- A flap between two water inlets: it shuts the one that loses pressure. It swings 58° either way on a vertical 5 mm pin.
- Datum: the pin's axis.
- Seats: one flat ring per inlet, 58 mm inside and 66 outside, centred 40 mm from the axis. With the flap shut, the seat's plane lies 5.5 mm off the axis.
- Rubber facings, 66 by 50 by 1.5 mm, are glued on both sides.
- Room round the seat's centre: 74 mm across along the swing, 73 at the seat itself; at the pin, a pocket 15 mm across and 28 mm high.
- Worst load: 16 bar on one side, nothing on the other.
- Dirty hose water. Yearly need: 200.

Both sides work alike, so the flap is a flat, symmetrical plate with the pin in its middle plane. The seat lies 5.5 mm off the axis and the facing takes 1.5, which leaves 4 mm each side: an 8 mm plate.

I laser cut it from 6061, drill the hinge and anodise it. The disc is 68 mm across, so it backs the whole facing and clears the 74 mm chamber by 3 mm all round, and the 73 mm bore at the seat by 2.5 mm. A tab 26 mm wide reaches 4 mm past the axis and turns inside the pocket. The hinge hole is 5.2 mm, loose enough for grit, with 1.4 mm of metal on either side.

Shut against 16 bar, the disc bends as a plate held at its rim: 1.24 × 1.6 × 31² / 8² = 30 MPa. The hinge sets the thickness, not the pressure.

The part in build123d (millimetres):

```python
"""Clapper, laid flat: the pin's axis, upright in use, is the Y axis here, and the disc lies toward +X."""

from collections import namedtuple
from build123d import *

CLAPPER_ARM = 40
CLAPPER_D = 68
CLAPPER_T = 8
CLAPPER_TAB = 26
HINGE_D = 5
Bore = namedtuple("Bore", "at along d depth tap pitch tap_depth sink flat ream", defaults=(0, 0, 0, 0, False, False))


def drill(holes):
    for hole in holes:
        mouth = Plane(hole.at, z_dir=hole.along)
        add(Solid.make_cylinder(hole.d / 2, hole.depth + 1, mouth.offset(-1)), mode=Mode.SUBTRACT)
        if hole.tap:
            add(Solid.make_cylinder(hole.tap / 2, hole.tap_depth + 1, mouth.offset(-1)), mode=Mode.SUBTRACT)
        if hole.sink:
            add(Solid.make_cone(hole.sink / 2 + 1, hole.d / 2, (hole.sink - hole.d) / 2 + 1, mouth.offset(-1)), mode=Mode.SUBTRACT)


CLAPPER_HOLE = Bore((0, CLAPPER_TAB / 2, 0), (0, -1, 0), HINGE_D + 0.2, CLAPPER_TAB)

with BuildPart() as clapper:
    with BuildSketch():
        with Locations((CLAPPER_ARM, 0)):
            Circle(CLAPPER_D / 2)
        with Locations((-4, 0)):
            Rectangle(CLAPPER_ARM, CLAPPER_TAB, align=(Align.MIN, Align.CENTER))
    extrude(amount=CLAPPER_T / 2, both=True)
    drill([CLAPPER_HOLE])

result = clapper.part
```
